A micro servo needs a base that closes it below and can come off for repair. Datum: middle of the base, z up, millimetres.

- The frame begins at z = 3.3, with a 16.3 x 8.2 outline. Its inner long walls stand at y = ±3.45, and a rebate 0.32 inside the outline runs up to z = 3.85, except over the wires, where the edge is left full down to z = 3.3 for a width of 2.85.
- Pockets in those walls, 0.8 wide, reach y = ±3.69 at x = -4.3, -0.2 and 2.4; their lower edge is near z = 4.5.
- Circuit board: underside at z = 5.7, x = -7.3 to 2.7, 6.5 wide. It needs backing near its long edges.
- Motor: 4 dia, at x = 3.95, rear face at z = 2.1, to be kept from dropping.
- Three wires of 0.95, side by side, leave toward -x under the frame's edge and should be held there.
- The squeezed wires push the cover off with about 3 N.
- Dust outside, no water. 200,000 pieces a year.

Only the squeezed lead pushes steadily on this cover, so it can snap on and leave the outside free of screws. It is a PA6 moulding with a 0.6 mm floor and 0.65 mm side walls.

Four posts on each long side rise to z = 5.6, 0.1 mm under the board, and back it near its edges. Six of the eight carry barbs for the frame's pockets. Their upper flanks lead in at 30°, and their backs are steep at 65°, so the cover goes on easily and holds until the frame's walls are sprung. The barbs are undercuts, so the mould gets a slide on each long side.

A lip 0.5 mm high enters the rebate with 0.05 mm of play and slows the dust. The notch in the end wall leaves 0.75 mm for 0.95 mm wires, a pinch of 0.2 mm. A 0.9 mm post ends 0.2 mm below the motor. The gate's stub stands in a dimple, so the base stays flat.

CAD program (CadQuery, mm):

```python
"""Bottom cover. The base, with a chamfer and a notch at the lead's end. Its origin is the middle of the base."""

from math import radians, tan
import cadquery as cq

LENGTH = 16.3
WIDTH = 8.2
LOWER_SEAM = 3.3
CORNER, EDGE, SEAM_BREAK = 0.35, 0.2, 0.08
WALL, FRAME_WALL, RIB, DRAFT = 0.6, 0.65, 0.6, 0.5  # covers and middle case
REBATE, REBATE_H, REBATE_PLAY = 0.32, 0.5, 0.05  # at the lower seam
LEAD_IN = 0.3
LEAD_ANGLE = 30
ROOT_R = 0.15
BASE_CHAMFER = 1.2
DIMPLE_D, DIMPLE_DEPTH, GATE_D = 1.4, 0.15, 0.8
CORNER_POST_X, CATCHES_X = -5.9, (-4.3, -0.2, 2.4)
CATCH_Z, CATCH_BITE, CATCH_LAND, CATCH_BACK_ANGLE = 4.45, 0.24, 0.1, 65
CENTRES, OUTPUT_X = 4, -4.05
MOTOR_X = OUTPUT_X + 2 * CENTRES
SLIP = 0.03
RELIEF = 0.05
END_PLAY = 0.1
CLEAR = 0.2
KEEPER_D = 0.9
FLOOR_Z = 10.1
MOTOR_L = 8
MOTOR_Z = FLOOR_Z
BOARD_Z = 5.7
POST_Y = 2.5
WIRE_D, PINCH, NOTCH_DRAFT = 0.95, 0.2, 5  # the bottom cover and the middle case pinch the insulation


def gate_dimple(body, d, depth, stub):
    """A gate's stub, sunk in a dimple of the underside."""
    return body.cut(cq.Workplane(obj=cq.Solid.makeCone(d / 2, d / 2 - depth, depth))).union(
        cq.Workplane("XY").circle(stub / 2).extrude(depth)
    )


def catch(width, land, lift=0.0):
    """A barb on the +y side, or the pocket that it springs into: a lead-in above, a steep back below. Its heights count from the base."""
    crest, reach = WIDTH / 2 - FRAME_WALL + CATCH_BITE, CATCH_BITE + 2 * SLIP
    heel = CATCH_Z + lift
    back = heel + reach / tan(radians(CATCH_BACK_ANGLE))
    return (
        cq.Workplane("YZ")
        .polyline([
            (crest - reach, heel),
            (crest, back),
            (crest, back + land),
            (crest - reach, back + land + reach / tan(radians(LEAD_ANGLE))),
        ])
        .close()
        .extrude(width / 2, both=True)
    )


def case_outline(inset=0.0):
    return cq.Sketch().rect(LENGTH - 2 * inset, WIDTH - 2 * inset).vertices().fillet(CORNER - inset / 6)


def lead_notch():
    """The lead's way through the end wall of the bottom cover."""
    low, high, half = LOWER_SEAM - WIRE_D + PINCH, LOWER_SEAM + REBATE_H + 0.1, 1.5 * WIRE_D
    flare = (high - low) * tan(radians(NOTCH_DRAFT))
    return (
        cq.Workplane("YZ", origin=(-LENGTH / 2 + 2 * WALL, 0, 0))
        .polyline([(-half, low), (half, low), (half + flare, high), (-half - flare, high)])
        .close()
        .extrude(-3 * WALL)
    )


slant = cq.Plane(origin=(-LENGTH / 2 + BASE_CHAMFER, 0, 0), xDir=(0, 1, 0), normal=(1, 0, 1))
bevel = cq.Workplane(slant).rect(2 * WIDTH, 4 * BASE_CHAMFER).extrude(-2 * BASE_CHAMFER)
lip_top, flank = LOWER_SEAM + REBATE_H, WIDTH / 2 - FRAME_WALL - SLIP

room = (
    cq.Workplane("XY", origin=(0, 0, lip_top))
    .placeSketch(case_outline(FRAME_WALL))
    .extrude(WALL - lip_top, taper=DRAFT)
    .cut(bevel.translate(slant.zDir * WALL))
)
room = room.edges().filter(lambda e: e.BoundingBox().zmax < LOWER_SEAM).fillet(ROOT_R)

# Posts lead the cover in, carry its barbs and back up the board
top = BOARD_Z - END_PLAY
lean, foot = (top - WALL / 2) * tan(radians(DRAFT)), WIDTH / 2 - WALL / 2 - CLEAR
post = (
    cq.Workplane("YZ")
    .polyline([
        (POST_Y - lean, WALL / 2),
        (foot, WALL / 2),
        (foot, lip_top),
        (flank, lip_top),
        (flank - SLIP, top - LEAD_IN),
        (flank - LEAD_IN, top),
        (POST_Y, top),
    ])
    .close()
    .extrude(RIB / 2, both=True)
)
barbed_post = post.union(catch(RIB, CATCH_LAND, RELIEF))
posts = post.translate((CORNER_POST_X, 0, 0))
for x in CATCHES_X:
    posts = posts.union(barbed_post.translate((x, 0, 0)))
posts = posts.union(posts.mirror("XZ"))

cover = (
    cq.Workplane("XY", origin=(0, 0, LOWER_SEAM))
    .placeSketch(case_outline())
    .extrude(-LOWER_SEAM, taper=DRAFT)
    .cut(bevel)
)
cover = cover.edges().filter(lambda e: e.BoundingBox().zmax < LOWER_SEAM / 2).fillet(EDGE)
cover = cover.edges(">Z").chamfer(SEAM_BREAK)
dust_lip = (
    cq.Workplane("XY", origin=(0, 0, LOWER_SEAM))
    .placeSketch(case_outline(REBATE + REBATE_PLAY))
    .extrude(REBATE_H, taper=DRAFT)
)
cover = cover.union(dust_lip).edges(">Z").chamfer(SEAM_BREAK)
cover = cover.cut(room).union(posts).cut(lead_notch())

# The gate's stub stands in a dimple, with a pad behind it
pad = cq.Solid.makeCone(DIMPLE_D, DIMPLE_D / 2, DIMPLE_DEPTH, pnt=cq.Vector(0, 0, WALL))
cover = cover.union(cq.Workplane(obj=pad))
cover = gate_dimple(cover, DIMPLE_D, DIMPLE_DEPTH, GATE_D)

# A post keeps the motor in its sleeve
keeper = (
    cq.Workplane("XY", origin=(MOTOR_X, 0, WALL))
    .circle(KEEPER_D / 2)
    .extrude(MOTOR_Z - MOTOR_L - CLEAR - WALL, taper=DRAFT)
)
cover = cover.union(keeper)

result = cover
```
